A rotary sputtering target needs 400 of these a year, one for each end of its 304L water tube. Measure from the outer face, which seats on the coater's spindle. A friction clamp grips a 133 h8 outside over the first 20 mm. The spindle's O-ring, 3.53 mm cord and 126.98 mm across, sits 5 mm in and needs 20 to 28% squeeze; its pilot needs 125 H8 from 8 to 27 mm. A fixed shield of 153 mm bore covers 22 to 27 mm and needs a 1.5 to 3 mm gap. From 28 mm on, indium-tin is cast round this part and the tube and turned to 150 mm; this part must centre the mould and stop the melt. The tube starts at 31 mm, 133 mm outside and 126 mm inside at the joint. Inside is water at 3.4 bar gauge, outside is vacuum.

Everything here is round about one axis, so I turn it from thick tube. 304L matches the water tube for welding. The sealing surfaces are finished after welding, which would otherwise pull them out of true.

- **Mouth:** a 2.5 mm lead-in at 20 degrees opens to 127.02 mm, just over the O-ring's 126.98 mm, to ease it in. The 125.2 mm mouth squeezes it 25%. After 7 mm a small 45-degree step leads to the 125 mm pilot bore.
- **Collar:** 149 mm in diameter, it leaves 2 mm to the shield and lies 0.5 mm below the finished alloy, clear of the turning tool. It ends at 28 mm, where its flat face stops the melt. Its outer face carries a 0.5 mm land.
- **Neck:** 3 mm long, it keeps the butt weld off the heavy collar. Its bore opens to 126 mm at the joint, matching the tube's 3.5 mm wall and keeping the bead out of the bore.

The part in build123d (millimetres):

```python
"""Sealing end. The sealing face lies on z = 0."""

from math import radians, tan
from build123d import *

EDGE = 0.3  # broken edges
TUBE_D, BORE_D = 133, 125
STUB_L, RIM_CHAMFER = 20, 0.5
MOUTH_D, MOUTH_L = 125.2, 7
MOUTH_STEP = (MOUTH_D - BORE_D) / 2
LEAD_L, LEAD_ANGLE = 2.5, 20  # lead-in for a spindle's O-ring of up to 3.53 cord
LEAD_RISE = LEAD_L * tan(radians(LEAD_ANGLE))
BAND_D, BAND_W, BAND_CHAMFER = 149, 8, 0.8
LAND_D, LAND_H = 138, 0.5  # raised land on the outer face
BAND_AT = STUB_L + LAND_H
SLEEVE_AT = STUB_L + BAND_W
NECK_L = 3  # sets the seam clear of the band, between equal walls
RELIEF_W, RELIEF_DEPTH = 3, 0.5  # each side of the seam
WELD_AT = SLEEVE_AT + NECK_L


def circles(builder, d, *heights):
    """The round edges of diameter d at these heights."""
    return [edge for edge in builder.edges().filter_by(GeomType.CIRCLE)
            if abs(2 * edge.radius - d) < 0.001 and round(edge.arc_center.Z, 3) in heights]


def relief_sections(*heights):
    """The section of the relief in the bore, for a seam at each of these heights."""
    with BuildSketch(Plane.XZ) as sections:
        with Locations([(BORE_D / 2, z) for z in heights]):
            Polygon((0, -RELIEF_W), (RELIEF_DEPTH, RELIEF_DEPTH - RELIEF_W),
                    (RELIEF_DEPTH, RELIEF_W - RELIEF_DEPTH), (0, RELIEF_W), align=None)
    return sections.sketch


with BuildPart() as end:
    with BuildSketch(Plane.XZ):
        Polygon((BORE_D / 2, 0), (TUBE_D / 2, 0), (TUBE_D / 2, STUB_L), (LAND_D / 2, STUB_L),
                (LAND_D / 2 + LAND_H, BAND_AT), (BAND_D / 2, BAND_AT), (BAND_D / 2, SLEEVE_AT),
                (TUBE_D / 2, SLEEVE_AT), (TUBE_D / 2, WELD_AT), (BORE_D / 2, WELD_AT), align=None)
    revolve(axis=Axis.Z)
    with BuildSketch():
        Circle(MOUTH_D / 2)
    extrude(amount=MOUTH_L, mode=Mode.SUBTRACT)
    with BuildSketch(Plane.XY.offset(MOUTH_L)):
        Circle(MOUTH_D / 2)
    extrude(amount=MOUTH_STEP, taper=45, mode=Mode.SUBTRACT)
    revolve(relief_sections(WELD_AT), Axis.Z, mode=Mode.SUBTRACT)
    chamfer(circles(end, MOUTH_D, 0), LEAD_RISE, LEAD_L, reference=end.faces().sort_by(Axis.Z)[0])
    chamfer(circles(end, TUBE_D, 0), RIM_CHAMFER)
    chamfer(circles(end, BAND_D, BAND_AT), BAND_CHAMFER)
    chamfer(circles(end, BAND_D, SLEEVE_AT), EDGE)

result = end.part
```
